Inside a linear axis, this body joins a ball nut to two runner blocks and carries a table with 2,500 N on it and 2,000 N of thrust, with 8 Nm of torque on the nut. Zero is the blocks' top face, midway between them: the blocks are 63 wide, centred at ±60 along the travel, with M6 threads on 40 × 53 and grease ports at ±29.75; the 20 mm screw's axis is 23 up, and the nut, 35 × 30 with a 5 mm key, lies from 72 to 102 under an 8 mm cover. The table lands at 39.5 through a slot 53 wide, between walls 70 apart, with six M5 screws, a 90 × 14 × 2.5 tenon centred at -50 and grease inlets for nut and blocks, while buffers meet the carriage at ±110; 150 a year. Along and across the travel, the table's screws stand at -103.5, -37 and 29.5 by ±12, and its grease inlets at (-25, -15) for the nut and (0, -20) for the blocks; the nut's own grease port is at 83.5, on the inlets' side and level with the screw's axis. A recess under the table, 16 wide and 2 deep from 68 to 106, clears the nut's top.

I mill it from 6061-T6 bar: a foot 68 wide and 8 high for the runner blocks, and a neck 48 wide that passes the slot with 2.5 mm each side.

- **Nut:** it slides into a 35 mm bore from one end, against a floor that takes the thrust one way; the cover takes it the other way. The body stops 0.3 mm short of the cover, so the cover clamps the nut and not the body. The bore's top would lie at 40.5, above the body's 39.5, so the bore breaks out there, and a recess 1 mm deep takes off its thin edges.
- **Key:** 8 Nm at 17.5 mm is 460 N. The keyway faces down and runs out into a cross hole.
- **Alignment:** a shoulder 3 mm deep along one edge lines up both blocks.
- **Table:** a pocket 2.8 deep takes the tenon.
- **Grease:** grooves in the top face, closed by the table, lead to drilled ways. The blocks' groove is fed at its middle, so both get the same dose.
- **Screws:** the M6 heads sit on the foot, in scallops cut down the neck's sides.

The part in CadQuery (millimetres):

```python
"""Carriage body. Stands on two runner blocks, which lie against its shoulder; holds the keyed ball nut in its end, and leads grease to all three."""

import cadquery as cq
from math import atan2, degrees, hypot, radians, tan

X, Y, Z = cq.Vector(1, 0, 0), cq.Vector(0, 1, 0), cq.Vector(0, 0, 1)
PITCH = {3: 0.5, 4: 0.7, 5: 0.8, 6: 1}
CORE = {3: 2.5, 4: 3.3, 5: 4.2, 6: 5}
CLEAR = {3: 3.4, 4: 4.5, 5: 5.5, 6: 6.6}
DRILL_POINT = 140
LEAD_IN = 0.5


def both(v):
    return (-v, v)


def row(count, pitch):
    return [(k - (count - 1) / 2) * pitch for k in range(count)]


BEAM_H = 145
AXIS_Z = 127
WEB_TOP = 75

# A catalogue ball guide to ISO 12090-1.
GUIDE_20 = {"height": 30, "block_w": 63, "grid": (40, 53)}
SEAT_DEPTH = 1
SHOULDER_H = 3  # of the datum edge under the body, which lines up the two runner blocks
MAIN_RAIL_Z = WEB_TOP - SEAT_DEPTH
MAIN_BLOCK_X, BLOCK_PORT_X = 60, 30.25
SCREW_WAY_D = 22
NUT_D = 35
NUT_L = 30
NUT_PORT_D = 1.5
NUT_PORT_X = 11.5
KEY_W = 5
KEY_IN_NUT = 2
KEY_PLAY = 0.04
KEY_ROOM = 0.2
BOLT_MID = -37
BOLT_PITCH = 66.5
BOLT_Y = 12
BOLT_XY = [(BOLT_MID + x, y) for y in both(BOLT_Y) for x in row(3, BOLT_PITCH)]
NUT_NIPPLE_X = -25
KEEL_W = 48
KEEL_Z = -1.5
TENON_X = (-95, -5)
TENON_W = 14
TENON_H = 2.5
TENON_ROOM = 0.3
RECESS_W = 16
RECESS_DOWN = 1
RECESS_R = 4
BODY_Z = MAIN_RAIL_Z + GUIDE_20["height"]
STOP_X = 110  # the faces that meet the buffers
COVER_T = 8
COVER_SCREW_Y = 18.5
COVER_SCREW_Z = 11
COVER_GAP = 0.3
NUT_X = STOP_X - COVER_T - NUT_L
BODY_X, BODY_W, BODY_FOOT, BODY_NECK_W, SCALLOP_D = (-STOP_X, NUT_X + NUT_L - COVER_GAP), 68, 8, KEEL_W, 11
BODY_H, BODY_AXIS = BEAM_H + KEEL_Z - BODY_Z, AXIS_Z - BODY_Z
GREASE_D, GROOVE_W, GROOVE_DEPTH, GREASE_PLUG_L = 3, 2.5, 1.5, 6
NUT_INLET_Y, NUT_FEED_Y, GUIDE_FEED_Y = -15, -18, -20
NUT_FEED = [(NUT_NIPPLE_X, NUT_INLET_Y), (BOLT_MID + BOLT_PITCH, -4), (MAIN_BLOCK_X, NUT_FEED_Y), (NUT_X + NUT_PORT_X, NUT_FEED_Y)]
GUIDE_FEED = [(x, GUIDE_FEED_Y) for x in both(MAIN_BLOCK_X - BLOCK_PORT_X)]  # fed at its middle, so that both blocks get the same dose


def turned(profile):
    """A solid of revolution about z, through (radius, z)."""
    return cq.Workplane("XZ").polyline(profile).close().revolve(360, (0, 0), (0, 1)).val()


def toward(point, way):
    return cq.Plane(origin=point, normal=way).location


def drill(at, into, d, depth, counterbore=None, thread=None):
    """A pattern of like holes. Counterbore and thread are (diameter, depth) from the mouth."""
    profile, start = [(0, 0)], 0
    for step_d, end in filter(None, (counterbore, thread, (d, depth))):
        profile += [(step_d / 2, start), (step_d / 2, end)]
        start = end
    tip = depth + d / 2 * tan(radians(90 - DRILL_POINT / 2))
    tool = turned([*profile, (0, tip)])
    return cq.Compound.makeCompound([tool.moved(toward(point, into)) for point in at])


def tapped(at, into, size, depth):
    return drill(at, into, CORE[size], depth + 2 * PITCH[size], thread=(size, depth))


def seat_bore(at, into, d, depth):
    """A bored seat with its lead-in."""
    tool = turned([(0, 0), (d / 2 + LEAD_IN, 0), (d / 2, LEAD_IN), (d / 2, depth), (0, depth)])
    return tool.moved(toward(at, into))


def pocket(x0, x1, width, depth, radius):
    """A round-cornered pocket in the top of the body."""
    return (
        cq.Workplane("XY", origin=((x0 + x1) / 2, 0, BODY_H - depth))
        .box(x1 - x0, width, depth, centered=(True, True, False))
        .edges("|Z").fillet(radius)
    )


def groove(start, end):
    """A grease groove in the top of the body, from point to point."""
    dx, dy = end[0] - start[0], end[1] - start[1]
    return (
        cq.Workplane("XY", origin=((start[0] + end[0]) / 2, (start[1] + end[1]) / 2, BODY_H))
        .slot2D(hypot(dx, dy) + GROOVE_W, GROOVE_W, degrees(atan2(dy, dx)))
        .extrude(-GROOVE_DEPTH)
    )


def block_grid(grid, centres):
    return [(c + x, y) for y in both(grid[1] / 2) for c in centres for x in both(grid[0] / 2)]


FOOT_XY = block_grid(GUIDE_20["grid"], both(MAIN_BLOCK_X))
COVER_SCREWS = [(y, z) for y in both(COVER_SCREW_Y) for z in both(COVER_SCREW_Z)]
KEYWAY_X, KEYWAY_TO = NUT_X + 4, NUT_D / 2 - KEY_IN_NUT + KEY_W + KEY_ROOM

# body with its shoulder and the way for the screw
body = (
    cq.Workplane("YZ", origin=(BODY_X[0], 0, 0))
    .polyline([
        (-BODY_W / 2, 0),
        (GUIDE_20["block_w"] / 2, 0),
        (GUIDE_20["block_w"] / 2, -SHOULDER_H),
        (BODY_W / 2, -SHOULDER_H),
        (BODY_W / 2, BODY_FOOT),
        (BODY_NECK_W / 2, BODY_FOOT),
        (BODY_NECK_W / 2, BODY_H),
        (-BODY_NECK_W / 2, BODY_H),
        (-BODY_NECK_W / 2, BODY_FOOT),
        (-BODY_W / 2, BODY_FOOT),
    ])
    .close()
    .moveTo(0, BODY_AXIS).circle(SCREW_WAY_D / 2)
    .extrude(BODY_X[1] - BODY_X[0])
)

# seat of the ball nut, and its keyway
keyway = (
    cq.Workplane("XY", origin=(KEYWAY_X, 0, BODY_AXIS - KEYWAY_TO))
    .box(BODY_X[1] - KEYWAY_X, KEY_W + KEY_PLAY, KEYWAY_TO, centered=(False, True, False))
)
body = body.cut(seat_bore((BODY_X[1], 0, BODY_AXIS), -X, NUT_D, BODY_X[1] - NUT_X)).cut(keyway)

# recess over the nut, and the pocket for the tenon
body = (
    body
    .cut(pocket(NUT_X - RECESS_R, NUT_X + NUT_L + RECESS_R, RECESS_W, RECESS_DOWN, RECESS_R))
    .cut(pocket(*TENON_X, TENON_W, TENON_H + TENON_ROOM, TENON_W / 2 - 1))
)

for start, end in (*zip(NUT_FEED, NUT_FEED[1:]), GUIDE_FEED):
    body = body.cut(groove(start, end))

# grease outlets
body = body.cut(drill([(x, 0, 0) for x, _ in GUIDE_FEED], Z, GREASE_D, BODY_FOOT - 2))
# run-out of the keyway
body = body.cut(drill([(KEYWAY_X, 0, 0)], Z, KEY_W + 1, BODY_FOOT))
# runner block screws
body = body.cut(drill([(x, y, BODY_H) for x, y in FOOT_XY], -Z, CLEAR[6], BODY_H + 0.5, counterbore=(SCALLOP_D, BODY_H - BODY_FOOT)))
# table screws
body = body.cut(tapped([(x, y, BODY_H) for x, y in BOLT_XY], -Z, 5, 8.5))
# grease ways to the runner blocks
body = body.cut(drill([(x, y, BODY_H) for x, y in GUIDE_FEED], -Z, GREASE_D, BODY_H - BODY_FOOT / 2 - 1))
# grease way to the ball nut
body = body.cut(drill([(*NUT_FEED[-1], BODY_H)], -Z, GREASE_D, BODY_H - BODY_AXIS + NUT_PORT_D))
# nut cover screws
body = body.cut(tapped([(BODY_X[1], y, BODY_AXIS + z) for y, z in COVER_SCREWS], -X, 4, 9.5))
# cross ways for grease
body = body.cut(drill([(x, -BODY_W / 2, BODY_FOOT / 2) for x, _ in GUIDE_FEED], Y, CORE[4], BODY_W / 2, thread=(4, GREASE_PLUG_L + 1.5)))

result = body
```
